This pulley turns a robot's tool shaft. It hangs under a rotary spline nut, and heights run downward from the nut's lower face.

- Nut: 52 mm outside, six M4 threads 11 mm deep on a 43 mm circle. The shaft through it is 25 mm.
- Drive: 5 mm round-tooth belt, 15 mm wide, with its middle 0.5 mm above the nut's face. The flanged motor pulley has 18 teeth; the reduction is 3:1.
- Screw heads of the fixed bearing ring reach down to 10 mm above the nut's face.
- A belt cover has a round hole of 55.4 mm with an upstand from 9 to 16 mm. Belt dust must not fall through it.
- At the top of the stroke, a rubber ring 38 mm across strikes the pulley 16 mm below the nut's face.
- At roll zero a 4 mm pin, 36.5 mm from the axis, locks the pulley to the frame.
- 12 N m peak. 600 a year.

Three to one from 18 teeth means 54, which is 84.8 mm over the tips. Toothed aluminium bar is sold with that profile, so I saw off a length, turn it and drill it; no teeth need cutting.

The toothed part is 17 mm wide, 1 mm more than the belt on each side. The flanged motor pulley guides the belt, so this one needs no flanges. Its skirt reaches 9 mm up round the nut, which puts the belt's pull beside the nut instead of below it, and stays 1 mm under the fixed screw heads. The 52.03 mm bore centres it.

Below the 8 mm web, a nose 54 mm across turns in the cover's hole with 0.7 mm of gap. That narrow ring holds the dust back, and the nose's end meets the rubber at 16 mm.

The six M4 heads sink 8 mm into the nose. A 4 mm hole takes the zero pin.

The part in CadQuery (millimetres):

```python
"""Spline nut pulley."""

import math
import cadquery as cq

ROLL_ANGLE = 8
ZERO_PIN = 4
ZERO_PIN_AT = (36.5, 0)
CLEAR = {3: 3.4, 4: 4.5, 5: 5.5, 6: 6.6, 10: 11, 12: 13.5}
QUILL_D = 25
NUT_INNER = 52
NUT_INNER_PCD = 43
SPLINE_BOTTOM = 468
BELT_PITCH = 5
BELT_LAND = 0.57
GROOVE_R, GROOVE_DEPTH, GROOVE_FLANK, TIP_R = 1.56, 2.2, 6, 0.48  # HTD 5M pulley groove
J4_TEETH = (18, 54, 70)
J4_CENTRES = 79.8
NOSE_D = 54
NOSE_BOTTOM = 452


def circle_of(pcd, count, start=0.0):
    return [(pcd / 2 * math.cos(a), pcd / 2 * math.sin(a)) for a in (math.radians(start + 360 * k / count) for k in range(count))]


def at_angles(r, angles):
    return [circle_of(2 * r, 1, a)[0] for a in angles]


def broken(line):
    """A turned outline of (diameter, z) corners; a third number chamfers that corner."""
    out = []
    for k, (d, z, *edge) in enumerate(line):
        for other in (line[k - 1], line[(k + 1) % len(line)]) if edge else ():
            share = edge[0] / math.hypot((other[0] - d) / 2, other[1] - z)
            out.append((d + (other[0] - d) * share, z + (other[1] - z) * share))
        out += [] if edge else [(d, z)]
    return out


def half_section(line):
    return cq.Workplane("XZ").polyline([(d / 2, z) for d, z in broken(line)]).close()


PULLEY_SCREWS = circle_of(NUT_INNER_PCD, 6)


def tip_d(teeth):
    return round(teeth * BELT_PITCH / math.pi - 2 * BELT_LAND, 2)


def belt_lean(teeth, centres):
    """Angle at which the belt's runs open from the motor's pulley toward the nut's."""
    return math.asin((teeth[1] - teeth[0]) * BELT_PITCH / (2 * math.pi * centres))


def toothed(teeth):
    """A pulley's section: grooves with a round root and flared flanks, between rounded tips."""
    tip, s, c = tip_d(teeth) / 2, math.sin(math.radians(GROOVE_FLANK)), math.cos(math.radians(GROOVE_FLANK))
    groove = (
        cq.Workplane("XY")
        .moveTo(-GROOVE_R * s, GROOVE_R * c)
        .threePointArc((-GROOVE_R, 0), (-GROOVE_R * s, -GROOVE_R * c))
        .lineTo(1, -(GROOVE_R + s) / c)
        .lineTo(1, (GROOVE_R + s) / c)
        .close()
    )
    return (
        cq.Sketch()
        .circle(tip)
        .parray(tip - GROOVE_DEPTH + GROOVE_R, 0, 360, teeth)
        .face(groove.val(), mode="s")
        .reset()
        .vertices()
        .filter(lambda v: math.hypot(v.X, v.Y) > tip - 0.01)
        .fillet(TIP_R)
        .reset()
    )


def mesh_angles(teeth, centres):
    """How far the motor's and the nut's pulley are turned to take the belt's teeth."""
    lean = belt_lean(teeth, centres)
    return [(90 + math.degrees(lean) + share * 360 / n) % (360 / n) for n, share in zip(teeth, (0.5, centres * math.cos(lean) / BELT_PITCH - 0.5))]


J4_MESH = mesh_angles(J4_TEETH, J4_CENTRES)
PULLEY_ZERO = at_angles(ZERO_PIN_AT[0], [J4_MESH[1] - ROLL_ANGLE])  # under the frame's pin hole when the roll is at zero
J4_WEB = 8
J4_SKIRT = 9
J4_NOSE = SPLINE_BOTTOM - NOSE_BOTTOM
J4_PULLEY_OUTLINE = ([(tip_d(J4_TEETH[1]), -J4_SKIRT, 0.3), (tip_d(J4_TEETH[1]), J4_WEB, 0.3), (NOSE_D, J4_WEB), (NOSE_D, J4_NOSE, 0.5)],
                     [(QUILL_D + 1, J4_NOSE, 0.3), (QUILL_D + 1, 0), (NUT_INNER + 0.03, 0), (NUT_INNER + 0.03, -J4_SKIRT, 0.5)])

teeth = (
    cq.Workplane("XY", origin=(0, 0, -J4_SKIRT))
    .placeSketch(toothed(J4_TEETH[1]))
    .extrude(J4_SKIRT + J4_NOSE)
)

pulley = (
    half_section(sum(J4_PULLEY_OUTLINE, []))
    .revolve(360, (0, 0), (0, 1))
    .intersect(teeth)
    .faces(">Z")
    .workplane(origin=(0, 0, J4_NOSE))
    .pushPoints(PULLEY_SCREWS)
    .cboreHole(CLEAR[4], 8, J4_NOSE - J4_WEB)
    .pushPoints(PULLEY_ZERO)
    .hole(ZERO_PIN)
)

result = pulley
```
